- Fixed tube of a small actuator: it guides a nut and stops it from turning. Datum: rear end, on the axis.
- Nut: 9.4 wide, 10.1 high, sliding from 4.0 to about 160 mm. Torque 80 N mm, 210 at motor stall. No thrust.
- A contact spring 3.2 wide reaches from the nut's side to a circuit board.
- Board: upright strip 6.0 x 0.6, inner face 5.55 off the axis, slid in from the rear.
- Housing: holds the first 8.2 mm and must take the torque. Its bearing cradle, 9.3 wide and full height, with front corners rounded 0.5, enters 4.0 mm. The bearing in it, 10 in diameter, enters 2.7 mm. Pegs of 2.05 above and below at 6.3.
- Front cap: seats at 164.5, held by two knurled pins of 2.9 at 161.7, above and below, with 3.2 heads.
- Room: 18 wide, 14 high. Light weight matters.
- Spray, -10 to 50 °C; 50,000 a year.

Guide, board slot and outside are the same along the whole length, so one extrusion gives them all. 6063 is light and extrudes with thin walls; anodising gives the nut a hard track.

The guide is 9.5 x 10.2 mm, 0.1 mm over the nut each way. Outside, a 16 mm circle is cut by two flats 12 mm apart. The flats pass the torque to the housing and leave 0.9 mm of wall above and below the guide.

Each side has a slot 6.3 mm high and 0.8 mm wide for the board, with a 5.1 mm opening towards the nut for the contact spring and, at the rear, for the sides of the bearing. Only one slot holds a board, but the bearing needs both openings, and with two slots the tube fits either way up.

At the rear, both flats are cut away 9.5 mm wide and 4.4 mm deep to pass the cradle. Holes of 2.2 mm take the pegs. At the front, 2.8 mm holes grip the pins, with 3.3 mm seats, 0.25 mm deep, for their heads.

The model, in CadQuery:

```python
"""Outer tube."""

import cadquery as cq

PIN_CENTRES = 205  # between the actuator's two mounting pins, with the rod in
PIN_EDGE = 4.5  # front mounting pin to the tip of the eye on the rod's end
REAR_PIN_X = -4.5
TUBE_W, TUBE_H, TUBE_R = 16, 12, 1
TUBE_WALL, GUIDE_W, GUIDE_R = 0.9, 9.5, 0.5
GUIDE_H = TUBE_H - 2 * TUBE_WALL
NECK_H, SLOT_Y, SLOT_W, SLOT_H = 5.1, 6.15, 0.8, 6.3  # board slot on each side
CAP_T = 2
EYE_L = 9.3  # length of that eye, which alone stands out of the front cap when the rod is in
CAP_FACE_X = REAR_PIN_X + PIN_CENTRES + PIN_EDGE - EYE_L
TUBE_X = 29.2  # the tube's rear end from the housing's rear face, like REAR_PIN_X and CAP_FACE_X; the model starts at x = 0
TUBE_L = CAP_FACE_X - CAP_T - TUBE_X
FORK_L = 4.4
FORK_R = 1.1
PEG_HOLE = 2.2
PEG_AT = 6.3
CAP_PIN_BACK, CAP_PIN_SEAT = 2.8, 3.3  # from the tube's end; counterbore
CAP_PIN_HOLE = 2.8
CAP_SEAT_DEPTH = 0.25


def flat_sided_bar(radius, height):
    return (
        cq.Workplane("YZ")
        .circle(radius)
        .extrude(TUBE_L)
        .intersect(cq.Workplane("YZ").rect(2 * TUBE_W, height).extrude(TUBE_L))
    )


def tube_body():
    """A rectangular guide for the nut, and a board slot on both sides so that the tube fits either way up."""
    guide = cq.Workplane("YZ").rect(GUIDE_W, GUIDE_H).extrude(TUBE_L).edges("|X").fillet(GUIDE_R)
    slots = (
        cq.Workplane("YZ")
        .rarray(2 * SLOT_Y - SLOT_W, 1, 2, 1)
        .rect(SLOT_W, SLOT_H)
        .extrude(TUBE_L)
        .edges("|X")
        .fillet(0.15)
    )
    void = flat_sided_bar(TUBE_W / 2 - TUBE_WALL, NECK_H).union(guide).union(slots)
    outline = flat_sided_bar(TUBE_W / 2, TUBE_H).edges("|X and (>Z or <Z)").fillet(TUBE_R)
    return outline.cut(void)


fork = (
    cq.Workplane("XY")
    .rect(2 * FORK_L, GUIDE_W)
    .extrude(TUBE_H, both=True)
    .edges("|Z")
    .fillet(FORK_R)
)
peg_hole = cq.Workplane("XY").center(PEG_AT, 0).circle(PEG_HOLE / 2).extrude(TUBE_H, both=True)

tube = tube_body().cut(fork).cut(peg_hole)
for side in (1, -1):
    seat = cq.Plane((TUBE_L - CAP_PIN_BACK, 0, side * TUBE_H / 2), (1, 0, 0), (0, 0, side))
    tube = (
        tube.copyWorkplane(cq.Workplane(seat))
        .pushPoints([(0, 0)])
        .cboreHole(CAP_PIN_HOLE, CAP_PIN_SEAT, CAP_SEAT_DEPTH, 2 * TUBE_WALL)
    )

result = tube
```
